Floor of a benchtop refrigerated bath, 2,000 a year, carrying 46 kg filled on four feet. In mm from the centreline (x), cabinet front (y) and bench (z), its underside lies at z 20, between side panels 281.9 apart (screws at y 55.5 and 395.5, z 32) whose returns leave y 2.6 to 448.4. It takes M6 foot studs at ±118, 115/425; a 10.5 kg compressor's M6 bolts at ±82.5, 224.2/325.8; 3.5 mm screws of condenser (±115, 22/82) and fan (±85, 168); a receiver's M6 screw (114, 372); M4 earth studs (72, 398; -12, 412); a cable tie (35, 362); a foam seal pushing forward at y 4.5 up to z 47; and, below a back panel that starts at z 98, a 16 mm drain thread (x -88, z 55), a 32.5 x 24.8 inlet (x 72, z 58) and a 22 x 35 breaker (x 25, z 58).

One sheet has to carry the compressor, join the side panels and offer a rear wall for the electrical inlets, so I laser-cut and bend it from 1.52 mm galvanised steel.

Flanges on all four edges stiffen the floor between the feet. The side ones are 20 mm high, with 2.7 mm pilot holes for the panels' screws. The front one is 30 mm high; reaching z 50, it backs the strip of foam over its full height, to z 47. The rear one rises 75 mm. The breaker's opening ends at z 75.5, so 19.5 mm of steel remains above it, and the edge stops 3 mm below the back panel.

Feet and compressor get 8.7 mm holes for M6 clinch nuts, because 1.52 mm of sheet would hold only one and a half turns of thread. Condenser and fan are screwed from below through 4.2 mm holes. Two slots leave a 6 mm bridge for the cable tie.

The part in FreeCAD (millimetres):

```python
"""Base."""

import math
import FreeCAD as App
import Part
from FreeCAD import Vector

SHEET = 1.21
THICK = 1.52
PILOT = 2.7
CLEAR = 4.2
M6_CLEAR = 6.6
M6_CLINCH = 8.7
DECK_W = 287
DEPTH = 451
FOOT_H = 20
COAT_PLAY = 0.15
SIDE_X = DECK_W / 2 - SHEET - COAT_PLAY
INNER_W = 2 * (SIDE_X - SHEET)
INNER_D = 445
RIM = 20
BASE_BACK_H = 75
FLOOR_Z, BASE_REAR = FOOT_H + THICK, (DEPTH + INNER_D) / 2
FOOT_X, FOOT_YS = 118, (115, 425)
DRAIN_OUT = -88
DRAIN_Z = 55
COIL_X = 104
STAND_Y = 148
COMPRESSOR_Y = 275
POT_FEET = (165, 101.6)
RECEIVER_AT = (114, 372)
DRAIN_THREAD = 16
INLET_X = 72
BREAKER_X = 25
INLET_Z = 58
INLET, BREAKER = (32.5, 24.8, 22), (22, 35, 30)  # cut-out and depth; the inlet is IEC 60320 C20
X, Y, Z = Vector(1, 0, 0), Vector(0, 1, 0), Vector(0, 0, 1)
BOTH = (-1, 1)

DRAIN_PORT, INLET_PLACE, BREAKER_PLACE = (Vector(x, BASE_REAR, z) for x, z in ((DRAIN_OUT, DRAIN_Z), (INLET_X, INLET_Z), (BREAKER_X, INLET_Z)))
FEET = [Vector(s * FOOT_X, y, FOOT_H) for s in BOTH for y in FOOT_YS]
MOUNTS = [Vector(i * POT_FEET[0] / 2, COMPRESSOR_Y + j * POT_FEET[1] / 2, FLOOR_Z) for i in BOTH for j in BOTH]
EARTHS = [Vector(INLET_X, 398, FOOT_H), Vector(-12, 412, FOOT_H)]  # the supply's own stud, then the bond of the cabinet
TIE = Vector(35, 362, FLOOR_Z)  # the trunk runs along x
BASE_SCREWS = [Vector(s * SIDE_X, DEPTH / 2 + y, FOOT_H + 12) for s in BOTH for y in (-170, 170)]
COIL_SCREWS = [Vector(s * (COIL_X + 11), y, FOOT_H) for s in BOTH for y in (22, 82)]
STAND_SCREWS = [Vector(s * 85, STAND_Y + 20, FOOT_H) for s in BOTH]


def holes(places, d, axis=Z, reach=5):
    """Cutters that reach this far to both sides of their places."""
    return [Part.makeCylinder(d / 2, 2 * reach, place - axis * reach, axis) for place in places]


def flange(length, t, height):
    """A bend of radius t that starts on the x axis and rises toward +y, to a height."""
    def at(y, z):
        return Vector(-length / 2, y, z)

    def on_bend(r):
        return at(r * math.sin(math.pi / 4), 2 * t - r * math.cos(math.pi / 4))

    profile = Part.Wire([
        Part.Arc(at(0, 0), on_bend(2 * t), at(2 * t, 2 * t)).toShape(),
        Part.makeLine(at(2 * t, 2 * t), at(2 * t, height)),
        Part.makeLine(at(2 * t, height), at(t, height)),
        Part.makeLine(at(t, height), at(t, 2 * t)),
        Part.Arc(at(t, 2 * t), on_bend(t), at(0, t)).toShape(),
        Part.makeLine(at(0, t), at(0, 0)),
    ])
    return Part.Face(profile).extrude(X * length)


def tray(w, d, t, left, right, front, back):
    """A sheet on z = 0 with flanges of these heights; w and d are taken over the flanges."""
    x0, x1, y0, y1 = (edge - math.copysign(2 * t, edge) for edge in (-w / 2, w / 2, -d / 2, d / 2))
    x, y = (x0 + x1) / 2, (y0 + y1) / 2
    sheet = Part.makeBox(x1 - x0, y1 - y0, t, Vector(x0, y0, 0))
    flanges = []
    for height, at, turn, length in ((left, (x0, y), 90, y1 - y0), (right, (x1, y), -90, y1 - y0), (front, (x, y0), 180, x1 - x0), (back, (x, y1), 0, x1 - x0)):
        bent = flange(length, t, height)
        bent.Placement = App.Placement(Vector(*at, 0), App.Rotation(Z, turn))
        flanges.append(bent)
    return sheet.multiFuse(flanges).removeSplitter()


def tie_slots(place):
    """Two slots, and between them a bridge for a cable tie."""
    return [Part.makeBox(6, 3, 6, place + Vector(-3, s * 4.5 - 1.5, -3)) for s in BOTH]


base = tray(INNER_W, INNER_D, THICK, RIM, RIM, RIM + 10, BASE_BACK_H)
base.translate(Vector(0, DEPTH / 2, FOOT_H))

cutters = holes(BASE_SCREWS, PILOT, X)
cutters += holes(COIL_SCREWS + STAND_SCREWS, CLEAR)
cutters += holes(FEET + MOUNTS, M6_CLINCH)
cutters += holes(EARTHS, 4)
cutters += holes([Vector(*RECEIVER_AT, FOOT_H)], M6_CLEAR)
cutters += tie_slots(TIE)
cutters += holes([DRAIN_PORT], DRAIN_THREAD + 0.5, Y)
for place, (width, height, depth) in ((INLET_PLACE, INLET), (BREAKER_PLACE, BREAKER)):
    cutters.append(Part.makeBox(width, depth, height, place - Vector(width / 2, depth / 2, height / 2)))

result = base.cut(cutters).removeSplitter()
Part.show(result)
```
